A long spindle turns inside a tubular push rod, and its free end must stay centred there. This part sits on a 5.94 mm stub at that end, against the spindle's shoulder, and runs in the rod's 16 mm steel bore. It turns at up to 207 rpm while the rod slides past it by 250 mm.

It is also one link in the emergency stop. If a limit switch fails, the end of the drive nut, a ring 10.7 mm inside and 15.6 mm outside, strikes the face at the shoulder with up to 1,500 N. The force must pass on to a steel washer, 12 mm across and 1.6 mm thick, whose near face lies 3 mm from the shoulder. Everything is greased and works from −20 to +45 °C. 20,000 pieces a year are required.

Sliding and turning in a steel bore with little side load is a job for moulded acetal. The rim is 15.7 mm across, which leaves 0.15 mm all round, and the 6.1 mm hole slips over the stub.

Between nut and washer there is a solid floor 3 mm thick. The nut's ring overlaps the washer by only about 0.65 mm, so the floor has to spread the force: 1,500/(π × 12 × 3) = 13 MPa in shear round the washer's edge.

The rim runs on past the floor and surrounds the washer in a 12.6 mm recess. That gives a rim 4.6 mm long without a longer stub. The front edge is chamfered 0.5 mm to enter the rod, and the gate sits on the flat face, away from the sliding rim.

The model, in CadQuery:

```python
"""Tip guide. Centres the spindle's free end in the rod. Its origin lies on the spindle's shoulder."""

import math

import cadquery as cq

DRAFT = 1
MOULD_DRAFT = 0.7
STUB_D, GUIDE_D, GUIDE, GUIDE_SKIRT = 6, 15.7, 3, 12.6
WASHER = (6.4, 12, 1.6)

height = GUIDE + WASHER[2]
bore_r = (STUB_D + 0.1) / 2
guide_end_r = GUIDE_D / 2 - height * math.tan(math.radians(MOULD_DRAFT))
skirt_end_r = GUIDE_SKIRT / 2 + WASHER[2] * math.tan(math.radians(DRAFT))

result = (
    cq.Workplane("XZ")
    .polyline(
        [
            (bore_r, 0),
            (GUIDE_D / 2, 0),
            (guide_end_r, -height),
            (skirt_end_r, -height),
            (GUIDE_SKIRT / 2, -GUIDE),
            (bore_r, -GUIDE),
        ]
    )
    .close()
    .revolve(360, (0, 0), (0, 1))
    .faces("<Z")
    .edges(cq.selectors.RadiusNthSelector(-1))
    .chamfer(0.5)
    .edges(cq.selectors.RadiusNthSelector(1))
    .fillet((GUIDE_SKIRT - WASHER[1]) / 2)
)
```
